This part ends a spray drone's folding arm and hinges it to the frame. The datum is the arm's axis abreast of the hinge pin; the pin is upright, 6 mm thick and 21 mm to one side. It turns in flanged bushes of 8 mm with 1 mm flanges, between frame ears 36.2 mm apart, through up to 128 degrees. The arm is a carbon tube, 35 mm outside, starting 6 mm outboard; a liner of 30.8 mm inside it starts 7 mm inboard. When open, the arm lies in a frame half shell of 35.4 mm bore on the side away from the pin, ending 52 mm outboard. A sleeve with an M45 x 2 thread slides over the joint and screws onto that shell; its cone, 20 degrees to the axis, is 39 mm across at the shell's end. Rotor thrust bends the joint upward with 105 N m. It works outdoors, in spray; 4,000 a year.

A half shell alone keeps half of a full tube's stiffness in upward bending, but only a tenth of it sideways, and as an open section it twists easily. So the fitting brings the missing half: a strap beside the tube, on the pin's side, that makes the joint a closed tube once the sleeve is on.

The strap is 42.6 mm outside, so it slips under the crests of the sleeve's thread at 42.8 mm and needs no thread of its own. Its end has the sleeve's 20 degree cone, which presses it against the shell.

The hinge lug is 34 mm high. With two bush flanges it fills 36 of the 36.2 mm between the ears. Inboard, a closed ring of 31 mm bore takes the liner. The strap is bored to 35.1 mm, which leaves a thin glue line on the tube, and two reamed 4 mm holes take dowels that back up the bond.

Lug, ring and strap share one section, so I start from a 6061-T6 extrusion. Milling, turning and boring then leave the strap beyond the head. An extrusion of this size can be 0.3 mm off, more than the 0.2 mm free between the ears, so its section has 0.5 mm of stock on the lug's faces and the strap's edges, which is milled away. Anodising protects the part, except in the dowel holes: they are reamed afterwards, through the carbon too, so the dowels are set in epoxy to keep the spray out.

CAD program (CadQuery, mm):

```python
"""Arm fitting. Head with the hinge lug, and the strap that completes the frame's half shell."""

import math
import cadquery as cq

PIN_OFFSET = 21                   # the pin stands this far to the folding side
DOWEL_D = 4
TUBE_BORE = 31
TUBE_FROM = 6
STUB_END = 52
CONE_TIP_D, CONE_ANGLE = 39, 20   # the sleeve's cone draws half shell and strap edge to edge, into a closed tube
BUSH_D = 8
HEAD_D, HEAD_FROM, LUG_OUT, LUG_H = 33.6, -7, 28.5, 34
STRAP_D, STRAP_BORE, STRAP_FROM, STRAP_CORNER = 42.6, 35.1, 13, 5
MILL_STOCK = 0.5                  # on the extrusion, at the lug's faces and the strap's edges
STRAP_DOWELS_X = (20.5, 33.5)     # through strap, tube and liner, reamed in the jig that sets the tube, and so the rotor at its far end, square to the hinge


def tan(degrees):
    return math.tan(math.radians(degrees))


def rod(d, start, end):
    """A cylinder along the arm."""
    return cq.Workplane("YZ", origin=(start, 0, 0)).circle(d / 2).extrude(end - start)


def on_cone(d):
    """Where along the arm the lock's cone has this diameter."""
    return STUB_END - (d - CONE_TIP_D) / 2 / tan(CONE_ANGLE)


def fitting_section():
    """The arm fitting's extrusion, in (y, z): a ring with the strap and the hinge lug on one side."""
    length = STUB_END - HEAD_FROM
    plane = cq.Workplane("YZ", origin=(HEAD_FROM, 0, 0))
    lug = plane.rect(2 * LUG_OUT, LUG_H + 2 * MILL_STOCK).extrude(length)
    far_side = plane.moveTo(-MILL_STOCK - LUG_OUT, 0).rect(2 * LUG_OUT, 2 * LUG_OUT).extrude(length)
    return (
        rod(STRAP_D + 1, HEAD_FROM, STUB_END)
        .union(lug)
        .cut(far_side)
        .edges("|X").edges(">Y").fillet(2)   # enough to leave a blunt corner on the milled lug
        .union(rod(HEAD_D, HEAD_FROM, STUB_END))
        .cut(rod(TUBE_BORE - 2, HEAD_FROM, STUB_END))
    )


def strap_holes():
    return (
        cq.Workplane("XZ")
        .pushPoints([(x, 0) for x in STRAP_DOWELS_X])
        .circle(DOWEL_D / 2)
        .extrude(-STRAP_D)
    )


turned_off = (
    cq.Workplane("XY")
    .polyline([
        (TUBE_FROM, STRAP_D / 2),
        (on_cone(STRAP_D), STRAP_D / 2),
        (STUB_END, CONE_TIP_D / 2),
        (STUB_END, 40),
        (TUBE_FROM, 40),
    ])
    .close()
    .revolve(360, (0, 0, 0), (1, 0, 0))
)

part = (
    fitting_section()
    .cut(turned_off)
    .cut(rod(STRAP_BORE, TUBE_FROM, STUB_END))
    .cut(rod(TUBE_BORE, HEAD_FROM, TUBE_FROM))
)

# mill the strap's edges, then the lug's faces
part = part.cut(
    cq.Workplane("XY")
    .box(STUB_END - TUBE_FROM, 2 * MILL_STOCK, 2 * STRAP_D)
    .translate(((TUBE_FROM + STUB_END) / 2, -MILL_STOCK, 0))
)
for side in (1, -1):
    milled = (
        cq.Workplane("XZ")
        .moveTo((STRAP_FROM - 30) / 2, side * (LUG_H / 2 + 40) / 2)
        .rect(STRAP_FROM + 30, 40 - LUG_H / 2)
        .extrude(40, both=True)
        .edges("|Y").fillet(STRAP_CORNER)
    )
    countersink = cq.Solid.makeCone(
        BUSH_D / 2,
        BUSH_D / 2 + 0.4,
        0.4,
        cq.Vector(0, PIN_OFFSET, side * (LUG_H / 2 - 0.4)),
        cq.Vector(0, 0, side),
    )
    part = part.cut(milled).cut(cq.Workplane(obj=countersink))

pin_hole = cq.Workplane("XY", origin=(0, PIN_OFFSET, 0)).circle(BUSH_D / 2).extrude(30, both=True)
result = part.cut(pin_hole).cut(strap_holes())
```
